In a shock, plug-in cards try to jump out of their sockets. A steel bar crosses above them, and this part fills the gap between the bar and each card's top edge. The bar's sheet is 1.2 mm thick. Over each card it has a 6.5 mm round hole that opens to the sheet's edge through a neck 5.5 mm wide.

Cards come in two heights: the edge lies about 19 mm or about 4 mm below the sheet, and one part should serve both. It must go in and out by hand, without tools. A 0.3 kg card at 10 G pushes up with about 30 N, and the air may reach 55 C. Each chassis has 15, so 45,000 a year.

A plain rubber peg with a groove does the job. The groove is 1.2 mm wide and 6.5 mm in diameter, to match the sheet and its hole. Pushed in from the edge, the rubber squeezes through the 5.5 mm neck and stays in the hole.

The groove is off centre. One end stands 19.3 mm beyond the sheet and the other 4 mm, so turning the peg over suits the other card height. Overall it is 24.5 mm long.

The peg is 9 mm in diameter, which leaves a 1.25 mm shoulder on the sheet. Less the neck, that ring has about 23 mm2; 30 N on it is 1.3 MPa, which solid nitrile rubber bears for a moment.

It is compression-moulded in a tool split along its axis, so the groove opens with the mould. Both ends have a 1 mm radius.

The part in CadQuery (millimetres):

```python
"""Cushion. Its groove is off centre: this way up it presses on PCI cards (107 high), the other way on ISA cards (122)."""

import cadquery as cq

T = 1.2
NOTCH_D = 6.5
CUSHION = (9, 24.5, 4)


d, length, short = CUSHION
groove = cq.Workplane("XY").circle(d).circle(NOTCH_D / 2).extrude(-T)
cushion = (
    cq.Workplane("XY", origin=(0, 0, short - length))
    .circle(d / 2)
    .extrude(length)
    .faces("<Z or >Z")
    .edges()
    .fillet(1)
    .cut(groove)
)

result = cushion
```
